- Cools four TO-247 devices on a converter's board, 25 W in all, and holds them upright.
- Datum: middle of the length, the mounting face, the board's surface.
- Devices: at ±12 and ±36 along, screw holes 18.5 up. An M3 screw reaches 5.9 mm past the mounting face.
- Board: two M3 screws from below, at ±24 along and 3 behind the mounting face.
- Air: 4.4 l/s through the case, along the length, entering at 40 °C. Keep the sink under 90 °C.
- Room: from -58 to +82 along, 35 behind the mounting face, 57 up to a lid.
- The board carries tracks and needs its surface clear.
- 10,000 a year.

Air runs along the length, so the fins can too, and that makes an extrusion: 6063-T6, sawn to 96 mm, then drilled and tapped.

The spine is 6 thick and 49.5 high, so the device screws use all of their 5.9 mm reach as thread. Nine fins, 1.5 thick and 26 deep, stand behind it with 4 mm gaps. They give 9 × 2 × 26 × 96 = 45,000 mm² of surface. I estimate 1.65 K/W, so 25 W raises the sink by 41 K, to about 81 °C; this is to be tested in the case.

Only the spine touches the board, as the lowest fin starts 4 mm up. The two foot holes are tapped 8 deep from below and lie midway between devices. They end well under the device screws at 18.5, so the holes never meet. Overall depth is 32, inside the 35 allowed.

CAD program (CadQuery, mm):

```python
"""Primary heat sink."""

import cadquery as cq

SINK_H = 49.5
SPINE = 6
FIN = 1.5
FIN_L = 26
FIN_PITCH = 5.5
SEAT_Z = 18.5
SEAT_PITCH = 24
SINK_L, SINK_FEET = 96, 24


def seats(count):
    """Along a heat sink: where the semiconductors are screwed on."""
    return [(i - (count - 1) / 2) * SEAT_PITCH for i in range(count)]


def sink_feet():
    return [(s * SINK_FEET, SPINE / 2) for s in (-1, 1)]


def make_sink(count):
    end = cq.Workplane("YZ", origin=(-SINK_L / 2, 0, 0))
    spine = end.rect(SPINE, SINK_H, centered=False).extrude(SINK_L)
    fins = (
        end.pushPoints([(0, SINK_H - FIN - i * FIN_PITCH) for i in range(int(SINK_H / FIN_PITCH))])  # only the spine touches the board
        .rect(SPINE + FIN_L, FIN, centered=False)
        .extrude(SINK_L)
    )
    sink = (
        spine.union(fins)
        .edges("|X")
        .filter(lambda e: e.Center().y > SPINE / 2)
        .fillet(0.5)
    )

    sink = sink.cut(
        cq.Workplane("XZ")
        .pushPoints([(x, SEAT_Z) for x in seats(count)])
        .circle(3 / 2)
        .extrude(-SPINE)
    )
    for d, depth in ((3, 8), (2.5, 10)):
        sink = sink.cut(cq.Workplane("XY").pushPoints(sink_feet()).circle(d / 2).extrude(depth))
    return sink


result = make_sink(4)
```
